Last in a robot's wrist, this piece turns with the tool and houses a small circuit board. Its datum is the front face of the last joint's output flange, 50 mm across and 5 thick, with four M4 threads on a 37 mm circle and a 4 mm dowel at 16 mm radius. Behind the flange the 50 mm joint body stands still; its bearing ring, 8.4 to 13 mm behind the datum, is 50.2 mm across. The previous link's end is 31.5 mm behind the datum; a 1 mm gap is needed there, and a rubber lip on that link runs on this piece at 53 mm diameter. In front, a tool flange of 50 mm bears at 18 mm, with a 38 mm pilot 3.8 mm long, eight M2.5 screws on a 43 mm circle and a 3 mm dowel at 22 mm radius, opposite the socket. The board is 30.5 mm across and held by two M2 screws on a 23 mm circle. Its wires come through the joint's hollow shaft, whose plastic liner, up to 9.6 mm across, stands 4.1 mm proud of the datum. An M7 × 0.5 socket enters radially at 7 mm. The joint gives up to 28 N m, and 300 pieces are needed a year.

All the main fits lie on one axis, so the housing is turned from 6061 bar, then drilled and milled, and anodised.

A 3.5 mm web bears on the joint flange. Behind it a skirt reaches back 30.5 mm over the joint body. Its bore is 51 mm, which clears the body by 0.5 mm and its bearing ring by 0.4 mm, and its outside is 54 mm, the smallest round size that still gives the seal's lip a track. That leaves a wall of only 1.5 mm, but the skirt carries no tool load.

In front of the web a 38 mm room takes the board and the tool flange's pilot. The M4 heads need more width, so four 7.6 mm pockets are cut into its wall. The eight M2.5 threads stand either side of these pockets, with 3.3 mm of metal between.

A 57 mm collar thickens the wall round the socket, and a flat on it gives the M7 thread a square face and 8.7 mm of length.

CAD program (CadQuery, mm):

```python
"""Tool housing. z runs forward along the last joint's axis (J6); the brief's datum, the joint flange's front face, is at z = J6_FACE = 81."""

import math
import cadquery as cq

TOOL_SKIRT, TOOL_RING = 54, 57  # outside diameters of this housing's skirt and collar
GAP = 1
J6_MOUTH = 49.5
WEB = 3.5
HEAD_ROOM = 7.6
TOOL_NECK, TOOL_ROOM = 50, 38
RING_FROM = 75
RING_TO = 92.5
TOOL_END = 99
FLANGE_SCREWS = 43
FLANGE_DOWEL = 22
TOOL_SOCKET = 88
TOOL_FLAT = 27.7
TOOL_BOARD_SCREWS = 23


class Small:
    """Cartridge of J4 to J6"""
    body, nose = 50, 31.5
    out_circle, out_count, out_screw, dowel, dowel_at = 37, 4, 4, 4, 16


J6_FACE = J6_MOUTH + Small.nose


def chamfered(points):
    """Corners (r, z); a third number is the chamfer there."""
    out = []
    for before, here, after in zip(points[-1:] + points[:-1], points, points[1:] + points[:1]):
        for other in (before, after) if len(here) > 2 else ():
            share = here[2] / math.dist(here[:2], other[:2])
            out.append((here[0] + (other[0] - here[0]) * share, here[1] + (other[1] - here[1]) * share))
        if len(here) == 2:
            out.append(here)
    return out


def tool_housing_profile():
    start, nose, floor = J6_MOUTH + GAP, Small.body / 2, J6_FACE + WEB
    return [(nose + 0.5, start, 0.4), (TOOL_SKIRT / 2, start, 0.2), (TOOL_SKIRT / 2, RING_FROM), (TOOL_RING / 2, RING_FROM, 0.6), (TOOL_RING / 2, RING_TO, 0.4),
            (TOOL_NECK / 2, RING_TO), (TOOL_NECK / 2, TOOL_END, 0.3), (TOOL_ROOM / 2, TOOL_END, 0.3), (TOOL_ROOM / 2, floor), (5.5, floor, 0.5), (5.5, J6_FACE),
            (nose, J6_FACE), (nose, J6_FACE - 3), (nose + 0.5, J6_FACE - 4)]


housing = cq.Workplane("XZ").polyline(chamfered(tool_housing_profile())).close().revolve(360, (0, 0, 0), (0, 1, 0))

# Room for the heads of the output flange's screws
head_rooms = (
    cq.Workplane("XY", origin=(0, 0, J6_FACE + WEB))
    .polarArray(Small.out_circle / 2, 45, 360, Small.out_count)
    .circle(HEAD_ROOM / 2)
    .extrude(TOOL_END - J6_FACE)
)
housing = housing.cut(head_rooms)

# Flat on the collar for the socket
flat = cq.Workplane("XY", origin=(0, -TOOL_FLAT, RING_FROM)).center(0, -2.5).rect(20, 5).extrude(RING_TO - RING_FROM)
housing = housing.cut(flat)

# Screw and dowel holes in the web that an output flange sits on, and the threads for the tool board
web = cq.Workplane("XY", origin=(0, 0, J6_FACE))
screws = web.polarArray(Small.out_circle / 2, 45, 360, Small.out_count).circle((Small.out_screw + 0.3) / 2).extrude(WEB)
dowel = web.center(-Small.dowel_at, 0).circle((Small.dowel + 0.03) / 2).extrude(WEB)
board_screws = web.pushPoints([(TOOL_BOARD_SCREWS / 2, 0), (-TOOL_BOARD_SCREWS / 2, 0)]).circle(2 / 2).extrude(WEB)
housing = housing.cut(screws).cut(dowel).cut(board_screws)

# Tool flange: M2.5 x 0.45 threads, each with its core hole below, and a reamed dowel hole
flange = cq.Workplane("XY", origin=(0, 0, TOOL_END))
places = flange.polarArray(FLANGE_SCREWS / 2, 22.5, 360, 8)
threads = places.circle(2.5 / 2).extrude(-5.6)
cores = places.circle((2.5 - 0.45) / 2).extrude(-6.4)
flange_dowel = flange.center(0, FLANGE_DOWEL).circle(2.98 / 2).extrude(-5)
housing = housing.cut(threads).cut(cores).cut(flange_dowel)

# M7 x 0.5 of a size 00 push-pull socket
socket = (
    cq.Workplane("XZ", origin=(0, -TOOL_FLAT, TOOL_SOCKET))
    .circle(7 / 2)
    .extrude(-(TOOL_FLAT - TOOL_ROOM / 2 + 0.5))
)
housing = housing.cut(socket)

result = housing
```
